- Finishes the rear edge of a formed plastic hood on its left side, and gives the removable side panel something to lie on and hook behind.
- Datum: hood front y = 0, bench z = 0.
- Hood edge, 3 mm thick: upright at y 108 from z 44 to 206, then arcs bending rearward of R482 over 9°, R122 over 52° and R652 over 29°, cut off at y 468.
- Side panel: flat, 3 mm thick, its outside flush with the hood's.
- The panel's hooks have a 2.4 mm gap and reach from 15 to 9 mm behind the hood edge. They may pull outward with 50 N.
- Visible, painted in the accent colour, wiped clean.
- 60 a year.

The seam is a long curve, but it lies in one plane. So the trim can be routed from flat ABS sheet in one piece, with no tool to pay for. ABS also bonds well to a plastic hood.

The section has two jobs. A bead, 6 mm wide and 8 mm deep, butts against the hood's edge. It stands 3 mm proud, so small errors in the trimmed edge are lost beside it, and its outer edges are rounded 2 mm for wiping.

Behind the bead runs a lip, 8 mm wide and 2 mm thick, set back by the panel's thickness. The panel lies on it and comes flush with the hood. The lip ends 14 mm from the seam, so the hooks overlap it by 5 mm, and its 2 mm leave 0.4 mm of play in their gap. It is open at the bottom and the rear, where the panel runs past.

The part in CadQuery (millimetres):

```python
"""Left trim."""

import math
import cadquery as cq

DEPTH = 468
SHELL_Z = 44
WALL = 3
SEAM_START, SEAM = (108, 206), [(482, 9), (122, 52), (652, 29)]  # the hood's side edges
TRIM_W = 6
TRIM_PROUD = 3
TRIM_R = 2
TRIM_LIP, TRIM_LIP_T = 8, 2  # the lip that the side panel lies on


def sin(angle):
    return math.sin(math.radians(angle))


def cos(angle):
    return math.cos(math.radians(angle))


def arc_chain(start, arcs):
    """Centre, radius, first angle and turn of arcs that rise from start and bend over to the rear."""
    (y, z), angle, chain = start, 0, []
    for radius, turn in arcs:
        centre = y + radius * cos(angle), z - radius * sin(angle)
        chain.append((centre, radius, angle, turn))
        angle += turn
        y, z = centre[0] - radius * cos(angle), centre[1] + radius * sin(angle)
    return chain


def behind(start, arcs, inset, low, x=0):
    """Side view, at x, of all that lies behind and under a chain of arcs."""
    view = (
        cq.Workplane("YZ", origin=(x, 0, 0))
        .moveTo(start[0] + inset, low)
        .lineTo(start[0] + inset, start[1])
    )
    for (y, z), radius, angle, turn in arc_chain(start, arcs):
        r = radius - inset
        middle, last = angle + turn / 2, angle + turn
        end = y - r * cos(last), z + r * sin(last)
        view = view.threePointArc((y - r * cos(middle), z + r * sin(middle)), end)
    far = max(DEPTH, end[0]) + 1
    return view.lineTo(far, end[1]).lineTo(far, low).close()


def make_right_trim():
    """Edges the hood; the side panel lies on its lip."""
    width = TRIM_LIP_T + WALL + TRIM_PROUD
    room = cq.Workplane("YZ").rect(DEPTH, 2 * DEPTH, centered=False).extrude(width)
    return (
        behind(SEAM_START, SEAM, 0, SHELL_Z).extrude(width)
        .intersect(room)
        .cut(behind(SEAM_START, SEAM, TRIM_W, 0, x=TRIM_LIP_T).extrude(2 * WALL))
        .cut(behind(SEAM_START, SEAM, TRIM_W + TRIM_LIP, 0).extrude(2 * WALL, both=True))
        .faces(">X")
        .edges()
        .filter(lambda e: e.Length() > 2 * TRIM_W)
        .fillet(TRIM_R)
    )


result = make_right_trim().mirror("YZ")
```
